While one leg works against a machine, the patient holds on beside the backrest. This part is what the hand grips, one on each side.

- It stands on the flat outer side of the back's upright, a steel tube face 38.1 mm wide that runs from 35 mm below the back's hinge to 655 mm above it.
- Hands of short and tall patients must find it between about 150 and 550 mm above the hinge.
- Fingers need at least 35 mm between rail and upright.
- Pull of one hand: 300 N in any direction, at the worst place.
- No sharp edges or open ends; wiped with disinfectant.
- Left and right should be interchangeable.
- 400 a year.

One bent rod gives grip and both feet in a single piece. Its ends are welded to the upright, so none stays open, and the shape is symmetrical, so it fits either side.

The feet stand at 132 and 566 mm above the hinge, a span of 434 mm that covers the range of hands. The rod's centre is 45 mm out. With a diameter of 12.7 mm that leaves 38.6 mm for the fingers. The two bends have a radius of 20 mm at the centre line, which is smooth to the hand.

The worst pull is in the middle. Even if the feet gave no stiffness, the moment would be 300 x 434 / 4 = 32.6 N m, and 32,600 / 201 = 162 MPa. S235 carries that. Solid rod is thin for a handle, but it bends tightly without flattening. Paint finishes it after welding.

The model, in build123d:

```python
"""Grab rail. The origin is the middle of the lower foot, on the upright's outer face and 132 mm above the hinge; x points outward, z up.
GRAB_Z gives the feet's heights above the floor, where the hinge is at 690."""

import math
from build123d import *

GRAB_Z, GRAB_OUT, GRAB_D = (822, 1256), 45, 12.7


def route(corners, closed=False):
    """Lines and arcs through (point, radius) corners."""
    stops = []
    for k, (p, r) in enumerate(corners):
        if not r:
            stops.append((p, None, p))
            continue
        back, on = (corners[k - 1][0] - p).normalized(), (corners[(k + 1) % len(corners)][0] - p).normalized()
        half = math.radians(back.get_angle(on)) / 2
        stops.append((p + back * (r / math.tan(half)), p + (back + on).normalized() * (r / math.sin(half) - r), p + on * (r / math.tan(half))))
    edges = []
    for k, (start, middle, end) in enumerate(stops):
        if middle is not None:
            edges.append(Edge.make_three_point_arc(start, middle, end))
        following = stops[(k + 1) % len(stops)][0]
        if (closed or k < len(stops) - 1) and (following - end).length > 1e-6:
            edges.append(Edge.make_line(end, following))
    return Wire(edges)


def bent_rod(corners, d, wall=0):
    path = route([(Vector(p[:3]), p[3] if len(p) > 3 else 0) for p in corners])
    across = Plane(corners[0][:3], z_dir=Vector(corners[1][:3]) - Vector(corners[0][:3]))
    bores = [Wire.make_circle(d / 2 - wall, across)] if wall else []
    sweep(Face(Wire.make_circle(d / 2, across), bores), path=path)


GRAB_PATH = [(0, 0, 0), (GRAB_OUT, 0, 0, 20), (GRAB_OUT, 0, GRAB_Z[1] - GRAB_Z[0], 20), (0, 0, GRAB_Z[1] - GRAB_Z[0])]

with BuildPart() as rail:
    bent_rod(GRAB_PATH, GRAB_D)

result = rail.part
```
